Please design the plate that closes the rear of the robot's base and carries everything that plugs in there.

Datum is the middle of the base's opening, which is 128 wide and 98 high. Around it is a flat face with M4 threads at x = ±69, y = −56, 0 and 56.

It carries:
- two size 10B connectors: cut-out 65 by 35, M4 screws on 83 by 32, 98 long and 57 high over their levers
- an M12 air union, 17 across flats
- an M4 earth point
- an M20 battery holder with a 24 mm flange
- inside, a 44 by 20 circuit board on two standoffs 36 apart, with 4.2 mm press-in holes

Fitters pull plugs here daily, with oily gloves. The harness behind has slack, so the plate can be drawn out with everything on it. 300 a year.

Everything behind the plate has to pass a 128 by 98 opening, so the layout comes first. The connectors lie one above the other, 61 mm apart, which leaves 4 mm between their levers. Moved 12 mm to one side, they free a column at x = 50 for air, earth and battery. The board fits in the 26 mm between the two cut-outs.

The plate is 150 by 124, which laps the opening by 11 mm at the sides and 13 above and below. It is 4 mm S235, cut by laser: thick enough for nearly six turns of M4 thread, so the connectors need no nuts behind. Those eight holes and the earth point are tapped; the standoffs press into drilled 4.2 mm holes. Six 4.5 mm holes fix it to the base.

It is tumbled and powder coated, with the tapped and the 4.2 mm holes plugged to keep them to size, and the earth point masked to keep bare metal under the terminal.

CAD program (FreeCAD, mm):

```python
"""Connector plate."""

import FreeCAD as App
import Part
from FreeCAD import Vector

CLEAR = {3: 3.4, 4: 4.5, 5: 5.5, 6: 6.6, 8: 9, 10: 11}
PANEL_W = 150
PANEL_H = 124
PANEL_T = 4
PANEL_R = 5
PANEL_Z = 73
PLATE_R = 2
SOCKET_HOLES = (83, 32)
SOCKET_CUT = (65, 35)
SOCKET_Y = 12
SIGNAL_Z = 42.5
POWER_Z = 103.5
AIR_IN, EARTH_AT, CELL_AT = (-50, 108), (-50, 82), (-50, 48)  # y to the robot's left, z above the floor, as all Y and Z here; on_panel turns them into places from the plate's middle
BATTERY_AT = (SOCKET_Y, PANEL_Z)
BATTERY_HOLES = [(-18, 0), (18, 0)]
STANDOFF_D = 4.2

PANEL_HOLES = [(sy * (PANEL_W / 2 - 6), PANEL_Z + sz * (PANEL_H / 2 - 6)) for sy in (-1, 1) for sz in (-1, 0, 1)]


def rounded_box(width, height, corner, thickness, x=0, y=0, z=0):
    """A box with rounded upright edges, its bottom centred on (x, y, z)."""
    box = Part.makeBox(width, height, thickness, Vector(x - width / 2, y - height / 2, z))
    upright = [e for e in box.Edges if e.BoundBox.ZLength > thickness / 2]
    return box.makeFillet(corner, upright)


def plate(width, height, corner, thickness, holes=(), windows=()):
    """A flat piece with round holes (x, y, diameter) and windows (x, y, width, height)."""
    sheet = rounded_box(width, height, corner, thickness)
    cutters = [Part.makeCylinder(d / 2, thickness + 2, Vector(x, y, -1)) for x, y, d in holes]
    cutters += [rounded_box(w, h, PLATE_R, thickness + 2, x, y, -1) for x, y, w, h in windows]
    return sheet.cut(cutters)


def on_panel(y, z):
    """A place on the connector plate, seen from behind the robot."""
    return -y, z - PANEL_Z


UNION_THREAD, HOLDER_THREAD = 12, 20  # of the air unions and of the cell's holder
SOCKET_SCREWS = [(sx * SOCKET_HOLES[0] / 2, sy * SOCKET_HOLES[1] / 2) for sx in (-1, 1) for sy in (-1, 1)]
PANEL_SOCKETS = [on_panel(SOCKET_Y, z) for z in (SIGNAL_Z, POWER_Z)]
PANEL_STANDOFFS = [on_panel(BATTERY_AT[0] + u, BATTERY_AT[1] + v) for u, v in BATTERY_HOLES]
PANEL_CUTS = [(*on_panel(y, z), CLEAR[4]) for y, z in PANEL_HOLES] + [(*on_panel(*AIR_IN), UNION_THREAD + 0.2), (*on_panel(*CELL_AT), HOLDER_THREAD + 0.2)]
PANEL_WINDOWS = [(x, y, *SOCKET_CUT) for x, y in PANEL_SOCKETS]
PANEL_TAPPED = [(x + u, y + v, 4) for x, y in PANEL_SOCKETS for u, v in SOCKET_SCREWS] + [(*on_panel(*EARTH_AT), 4)]  # M4, threaded right through
PANEL_DRILLED = [(x, y, STANDOFF_D) for x, y in PANEL_STANDOFFS]

panel = plate(PANEL_W, PANEL_H, PANEL_R, PANEL_T, PANEL_CUTS + PANEL_TAPPED + PANEL_DRILLED, PANEL_WINDOWS)

result = panel
Part.show(result)
```
